A small motor charges a circuit breaker's springs through two gear stages, and this part carries the inner bearings of both gear shafts. Positions are from the output shaft's axis, as (back, up) in mm. The second shaft is at (0, 36); both run in bushes of 10 mm outside diameter. Three M4 spacers join the part to the motor's plate, 20 mm away, at (-36, 8), (23, -31) and (23, 84).

A limit switch screws on with two M3 screws at (-57.5, 80.5) and (-41.7, 99.2). At (-25, 52) the end of another shaft, with an 18.5 mm clip, turns 1 mm from the inner face. A steel wall stands at 39 back. The output bush takes up to 550 N when the motor starts. Build 4,000 a year.

What matters is the 36 mm between the two gear shafts, since it sets how the teeth mesh. A flat steel plate holds it well: the outline is laser-cut, and the bush seats are reamed in one jig.

At 3 mm thick, the output bush bears on 10 x 3 = 30 mm², so 550 N gives 18 MPa, far below what mild steel stands. Three 4.5 mm holes take the spacer screws; the spacers lie well outside the bearings and keep the plate from rocking.

The front upper corner runs out to carry the limit switch on two tapped M3 holes, which saves a bracket. A 20 mm hole gives the neighbouring shaft end and its clip room to turn. The rear edge is straight and stops 8 mm short of the wall. The other corners are cut back where nothing is held, and all are rounded to 6 mm.

The part in OpenSCAD (millimetres):

```openscad
// Gear plate. y runs back and z up, with the output shaft's axis at y = 73, z = 62; x = 0 is the face toward the motor.

$fn = 96;

PLATE_Y = 112;
CAM = [48, 114];
SWITCH_HOLES = [[-11.1, 5.15], [11.1, -5.15]];
SWITCH_PLUNGER = [6.3, 10.75];
LIMIT_ANGLE = 115;
LIMIT_R = 34;
LIMIT = carried(CAM, [LIMIT_R + SWITCH_PLUNGER[1], SWITCH_PLUNGER[0]], LIMIT_ANGLE);
LIMIT_HOLES = [for (h = SWITCH_HOLES) carried(LIMIT, [-h[1], -h[0]], LIMIT_ANGLE)];
PINION = 12;
WHEEL = 60;
OUTPUT = [73, 62];
LAY = OUTPUT + [0, (PINION + WHEEL) / 2];
GEAR_PLATE_T = 3;
GEAR_PILLARS = [[37, 70], [96, 31], [96, 146]];
eps = 0.01;

function polar(centre, radius, angle) = centre + radius * [cos(angle), sin(angle)];

// Where a point lies that is given from centre, in a frame turned by angle.
function carried(centre, point, angle) =
    polar(centre, norm(point), atan2(point[1], point[0]) + angle);

// A polygon with all its corners, outer and inner, rounded to r.
module outline(corners, r) {
    offset(r = r) offset(delta = -r)
        offset(r = -r) offset(delta = r)
            polygon(corners);
}

module holes(d, centres) {
    for (c = centres)
        translate([c[0], c[1], -eps])
            cylinder(d = d, h = GEAR_PLATE_T + 2 * eps);
}

// A flat piece, from x = 0 to GEAR_PLATE_T.
rotate([90, 0, 90])
    difference() {
        linear_extrude(GEAR_PLATE_T)
            outline([[29, 62], [60, 23], [PLATE_Y - 8, 23], [PLATE_Y - 8, 153],
                     [28, 169], [6, 142], [29, 118]], r = 6);
        holes(10, [OUTPUT, LAY]);
        holes(20, [CAM]);
        holes(4.5, GEAR_PILLARS);
        holes(3, LIMIT_HOLES);
    }
```
